The boom of a three-wheeled golf trolley reaches from a plug joint near the axle to the front wheel, and carries the foot of the bag. Take the boom's pivot as datum, with distances ahead of it and above the boom's axis. The plug's collar ends at 85 mm, with a 26.8 mm spigot to weld in. A battery clamp for 30 mm round tube needs a straight length from 114 to 214 mm, and a bag post is welded on top at 326 mm, with a foot 18 mm across. The front wheel runs in the boom's own plane: its centre is at 501 mm and 40 mm below the axis, its radius 83.5 mm. The wheel's arm is welded on at 440 mm and 54 mm above. A cap 2 mm thick, also with a 26.8 mm spigot, is welded into the front end; its face lies 13 mm beyond the arm's middle, along the tube. When the front wheel is lifted, the bag hangs 220 N on the post. It lives in wet grass without paint; 2,000 a year.

The battery clamp fixes the outside at 30 mm, and wet grass without paint points to 304. A wall of 1.5 mm is enough: with the wheel lifted, the plug end bears 220 x 241 mm = 53 N·m, which is 58 MPa on a section modulus of 912 mm³.

A straight tube would run into the tyre. So the boom is straight to a knee at 373 mm and then kicks up by 39°. It passes the tyre with about 13 mm to spare and leads to the arm's place.

One bend of 50 mm radius does it. The bend starts at 355 mm, so the post's foot, which ends at 335 mm, still stands on straight tube with room for its weld. The bore of 27 mm takes the 26.8 mm spigots of plug and cap as it comes.

The part in CadQuery (millimetres):

```python
"""Boom tube."""

import math
import cadquery as cq

TUBE_D, TUBE_WALL = 30, 1.5  # takes 30 mm accessory clamps
TUBE_BORE = TUBE_D - 2 * TUBE_WALL
SPIGOT_COLLAR = 8
BOOM_SEAM, BOOM_KNEE, BOOM_KICK, BOOM_BEND_R, BOOM_NOSE = 77, 373, 39, 50, 99
CAP_T = 2


def sin(angle):
    return math.sin(math.radians(angle))


def cos(angle):
    return math.cos(math.radians(angle))


BOOM_START = BOOM_SEAM + SPIGOT_COLLAR

nose = BOOM_NOSE - CAP_T
setback = BOOM_BEND_R * math.tan(math.radians(BOOM_KICK / 2))  # from the knee to each end of the bend

path = (
    cq.Workplane("XZ")
    .moveTo(BOOM_START, 0)
    .lineTo(BOOM_KNEE - setback, 0)
    .tangentArcPoint((BOOM_KNEE + setback * cos(BOOM_KICK), setback * sin(BOOM_KICK)), relative=False)
    .lineTo(BOOM_KNEE + nose * cos(BOOM_KICK), nose * sin(BOOM_KICK))
)

tube = (
    cq.Workplane("YZ", origin=(BOOM_START, 0, 0))
    .circle(TUBE_D / 2)
    .circle(TUBE_BORE / 2)
    .sweep(path)
)

result = tube
```
